A red lamp in the rim of a spinning toy draws a circle of light. Its holder also serves as a counterweight. Radii are from the spin axis, heights from the floor.
- Rim: soft foam from radius 62 to 69.8, underside at height 7. The holder is let in from below; up to 11 mm of width and a top at 15 mm are free.
- Lamp: 3 mm LED, 4.3 mm long in front of a flange 3.8 mm across and 1 mm thick. Its axis is at height 9.7 and points outward. The legs are 2.54 mm apart and end 1.8 mm behind the flange.
- Two 0.45 mm wires leave upward in a channel 2.4 mm wide, which reaches out to radius 64.8.
- Blades sweep out to radius 57.4.
- Holder and lamp (0.08 g) together: about 0.5 g, to match the sensor opposite.
- The lamp's face must not take knocks.
- 300,000 a year.

The weight is a target here, so the front stays solid where a lamp holder would normally be thin. In ABS, injection moulded, a block 9.6 x 7.5 x 7.8 mm comes to about 0.42 g with its hollows, and 0.5 g with the lamp.

It lies between radius 62.4 and 70.2. The lamp goes in from behind through a 3.1 mm bore, until its flange stops against the 4.5 mm front. Its tip then sits 0.2 mm inside the face, so the holder takes the knocks.

Behind the front a hollow of 6.4 x 5.3 mm, 3.3 mm deep, gives room for the legs and their solder joints. A notch in its roof, 2.6 mm wide and 2.4 mm deep, lines up with the wire channel.

Hollow, notch and bore all open to the back, so the mould opens straight. The sides taper 0.6 degrees toward the front.

The model, in CadQuery:

```python
"""Lamp holder. Its origin is on the lamp's axis, in the outer face; +z points outward and +y up."""

import cadquery as cq

DRAFT = 0.6
LEAD_IN, GLUE_GAP = 0.3, 0.1
LAMP_CHAMBER = (64.8, 2.4, 270)
LAMP_Z = 9.7
HOLDER_W, HOLDER_H, HOLDER_Z, HOLDER_R, HOLDER_FACE_R = 9.6, 7.5, 6.6, 62.4, 70.2
HOLDER_WALL, HOLDER_SIDE = 1.1, 1.6  # round the lamp's legs; in front it is solid, to balance the sensor opposite
LED_D = 3
LED_L = 4.3
LED_FLANGE_D = 3.8
LAMP_SEAT_R = HOLDER_FACE_R - 0.2 - LED_L  # the lamp lies just inside the face

depth, seat = HOLDER_FACE_R - HOLDER_R, HOLDER_FACE_R - LAMP_SEAT_R
middle = HOLDER_Z + HOLDER_H / 2 - LAMP_Z

outline = cq.Sketch().rect(HOLDER_W, HOLDER_H).vertices().fillet(0.6).reset()
holder = (
    cq.Workplane("XY", origin=(0, middle, -depth))
    .placeSketch(outline)
    .extrude(depth, taper=DRAFT)
)

opening = (
    cq.Sketch()
    .rect(HOLDER_W - 2 * HOLDER_SIDE, HOLDER_H - 2 * HOLDER_WALL)
    .vertices()
    .fillet(0.3)
    .reset()
)
chamber = (
    cq.Workplane("XY", origin=(0, middle, -depth))
    .placeSketch(opening)
    .extrude(depth - seat, taper=DRAFT)
)

# behind the lamp the wires go up through a notch
notch = (
    cq.Workplane("XY", origin=(0, HOLDER_H / 2, -depth))
    .rect(LAMP_CHAMBER[1] + 0.2, HOLDER_H)
    .extrude(LAMP_CHAMBER[0] - HOLDER_R, taper=DRAFT)
)

lead_in = cq.Workplane(
    obj=cq.Solid.makeCone(
        LED_D / 2 + 0.2, (LED_D + GLUE_GAP) / 2, LEAD_IN, pnt=cq.Vector(0, 0, -seat)
    )
)

result = (
    holder.cut(chamber)
    .cut(notch)
    .faces(">Z")
    .workplane(origin=(0, 0, 0))
    .cskHole(LED_D + GLUE_GAP, LED_FLANGE_D, 82, depth)
    .cut(lead_in)
)
```
